A twin-screw bait boat weighs 6 kg laden and should make 1 m/s. This is the starboard propeller, which drives ahead when turning clockwise seen from astern.

Requirements:
- It runs on a 3.96 mm stainless shaft. Measured forward from the face of a 9 mm retaining washer, a cross pin 1.5 mm thick and 8 long sits at 13.75, and the end of a fixed 10 mm tube at 17.6. Nothing may rub on the tube.
- The washer must only keep it on the shaft, with a little end play.
- A guard surrounds it at a radius of 23 mm.
- The motor gives 0.025 N m at 4,600 rpm, and up to 0.05 N m when weed jams the blades.
- It turns in fresh water with silt and weed, and users replace it themselves.
- 6,000 a year.

The guard limits the diameter. I take 40 mm, which leaves 3 mm at the tips for scraps of weed to pass. At 4,600 rpm that size absorbs about 0.04 × 1,000 × 76.7² × 0.04⁵ = 0.024 N m, matching the motor. The pitch is 34 mm.

There are three blades, about 2 mm thick at the hub and 1.1 at the tip, with blunt edges, 0.6 mm at the hub and 0.9 at the tip, that fill in the mould and survive gravel. Seen along the axis the blades do not overlap, so they need no slides. Each mould half also shapes the hub past mid-length, as far as the blade roots. Tapered 1 degree each way from mid-length, the hub would catch there by 4 × tan 1° = 0.07 mm, so it is straight, 11.5 mm across, from 4 to 12 mm behind its forward face, and tapers only beyond. The straight length comes out without draft, as the nylon shrinks away from the steel around it. Glass-filled nylon is stiff enough for such thin blades.

The hub is 11.5 mm across and 16 long. That leaves 0.25 mm of end play at the washer and 1.35 to the tube. A slot in the forward face takes the pin. At 0.05 N m each end of the pin presses with about 50 / (2 × 3) = 8 N, under 3 MPa on the plastic. The 4.1 mm bore is reamed after moulding so that the propeller runs true.

The part in build123d (millimetres):

```python
"""Right-hand propeller. Its forward face lies on z = 0 and z runs aft; the washer's face is at z = 16.25."""

import math
from build123d import *

DRAFT = math.tan(math.radians(1))
RIB_DRAFT = math.tan(math.radians(0.6))
HUB_D = 11.5
HUB_L = 16
HUB_STRAIGHT = (4, 12)  # no draft between the ends of the blade roots, where both mould halves shape the hub
HUB_BORE = 4.1
PIN_D = 1.5
PIN_L = 8
PIN_IN = 2.5
PROP_PITCH, BLADES, BLADE_LAND = 34, 3, 0.9
BLADE = [(4, 3.2, 3), (8, 5.6, 2.3), (12, 7.8, 1.8), (15, 8.2, 1.5), (17.5, 6.8, 1.3), (19.7, 3, 1.1)]  # radius, half width seen along the axis, thickness measured along the axis


def inset(points, by):
    """An anticlockwise outline drawn in, level, by that much."""
    out = []
    for a, b, c in zip(points[-1:] + points[:-1], points, points[1:] + points[:1]):
        m, n = (Vector(p[1] - q[1], q[0] - p[0]).normalized() for p, q in ((a, b), (b, c)))
        move = (m + n) * (by / (1 + m.dot(n)))
        out.append((b[0] + move.X, b[1] + move.Y, *b[2:]))
    return out


def level(points, z):
    return [(p[0], p[1], z) for p in points]


def rect(x0, x1, y0, y1):
    return [(x0, y0), (x1, y0), (x1, y1), (x0, y1)]


def ruled(*rings):
    return Solid.make_loft([Wire.make_polygon(ring) for ring in rings], ruled=True)


def prism(points, root, end, draft=DRAFT):
    """Has this outline at its free end, and grows toward its root by the draft."""
    return ruled(level(inset(points, -draft * abs(end - root)), root), level(points, end))


def block(x0, x1, y0, y1, root, end, draft=RIB_DRAFT):
    return prism(rect(*sorted((x0, x1)), *sorted((y0, y1))), root, end, draft)


def rod(start, end, d):
    way = Vector(end) - Vector(start)
    return Solid.make_cylinder(d / 2, way.length, Plane(start, z_dir=way))


def turned(*profile):
    """A round piece about z from its (radius, z) outline."""
    return Solid.revolve(Face(Wire.make_polygon([(r, 0, z) for r, z in profile])), 360, Axis.Z)


def blade_rise(radius):
    return PROP_PITCH / (2 * math.pi * radius)


def blade_section(radius, half, thick):
    at = lambda y, z: (radius, y, HUB_L / 2 + y * blade_rise(radius) + z)
    land = BLADE_LAND / 2
    return Wire([*[Edge.make_three_point_arc(at(-half, s * land), at(0, s * thick / 2), at(half, s * land)) for s in (1, -1)], *[Edge.make_line(at(y, land), at(y, -land)) for y in (half, -half)]])


r, lean, (fore, aft) = HUB_D / 2, DRAFT * HUB_STRAIGHT[0], HUB_STRAIGHT
with BuildPart() as propeller:
    add(turned((0, 0), (r - lean, 0), (r, fore), (r, aft), (r - lean, HUB_L - 2.5), (r - 1.5, HUB_L), (0, HUB_L)))
    blade = Solid.make_loft([blade_section(*row) for row in BLADE])
    with PolarLocations(0, BLADES):
        add(blade)
    add(rod((0, 0, -1), (0, 0, HUB_L + 1), HUB_BORE), mode=Mode.SUBTRACT)  # reamed after moulding
    add(block(-PIN_D / 2 - 0.1, PIN_D / 2 + 0.1, -PIN_L / 2 - 0.2, PIN_L / 2 + 0.2, -1, PIN_IN + PIN_D / 2), mode=Mode.SUBTRACT)  # takes the drive pin

result = propeller.part
```
